Inside a drinks cabinet, bottles stand on this surface while drinks are poured. Drawers run beneath it. Depths count from the cabinet's front, sideways sizes from its centre line.

- The cabinet's sides have inner faces 440 mm either side of the centre. Each has a groove 6 mm deep, cut as high as needed.
- The sides' front edges are at 50 mm, and the back panel's face at 444 mm.
- An upright divider, 18 mm thick, stands on the centre line from 65 to 444 mm. Its top reaches 4 mm above this part's underside. A strip on its front edge, from 59 to 65 mm, stops at the underside.
- The top drawers pass 1 mm below.
- A strip of mahogany veneer, 0.6 mm thick, is glued over this part's front edge and hides the core.
- Load: 20 kg of bottles, evenly spread.
- Spilled drinks; 30 to 70 % humidity.
- The surface is in view and should look like red-brown wood.
- 20 are made a year.

With drawers only 1 mm below, sag decides the thickness. Plywood 12 mm thick, at 6 GPa, sags about 0.3 mm between a side and the divider with 100 N on each half. Plywood also stays the same width as the humidity changes, which a solid board 394 mm deep would not.

The sheet comes faced with mahogany and is routed on a vacuum table, then lacquered against spills. It is 891.8 mm wide, so it enters each side groove by 5.9 mm and has 0.2 mm to spare.

A groove in the underside, 4 mm deep and 18.2 mm wide, takes the divider and leaves 8 mm of wood above it. The cutter leaves 5 mm round corners at its front end. The groove therefore starts at 60 mm, so that the corners end where the divider begins, and the divider's front strip hides them.

The part in CadQuery (millimetres):

```python
"""Deck, drawn upside down: its underside is at z = 0 and faces up."""

import cadquery as cq

FIT = 0.2  # room for glue in housings and mortises
CASE_W = 930
CASE_D = 450
SIDE_T = 25
DECK_T = 12
BACK_T, DIVIDER_T = 6, 18
FRONT_Y = 50  # the deck and the cabinet's sides begin here
HOUSING = 6
DECK_HOUSING = 4
HOUSING_R = 5  # corners of the stopped housings
LIPPING = 6
INNER_W = CASE_W - 2 * SIDE_T
INNER_D = CASE_D - BACK_T
DECK_W = INNER_W + 2 * HOUSING - FIT
GAP = 1
FRONT_T = 18
TAIL_L = 10
BOX_Y = FRONT_Y + FRONT_T
DIVIDER_Y = BOX_Y - TAIL_L + GAP + LIPPING


def divider_housing(depth):
    """Its round corners end behind the face of the divider's lipping."""
    return (
        cq.Workplane("XY")
        .box(DIVIDER_T + FIT, CASE_D, depth, centered=(True, False, False))
        .edges("|Z")
        .fillet(HOUSING_R)
        .translate((0, DIVIDER_Y - HOUSING_R, -depth))
    )


deck = (
    cq.Workplane("XY")
    .box(DECK_W, INNER_D - FRONT_Y, DECK_T, centered=(True, False, False))
    .translate((0, FRONT_Y, -DECK_T))
    .cut(divider_housing(DECK_HOUSING))
)

result = deck
```
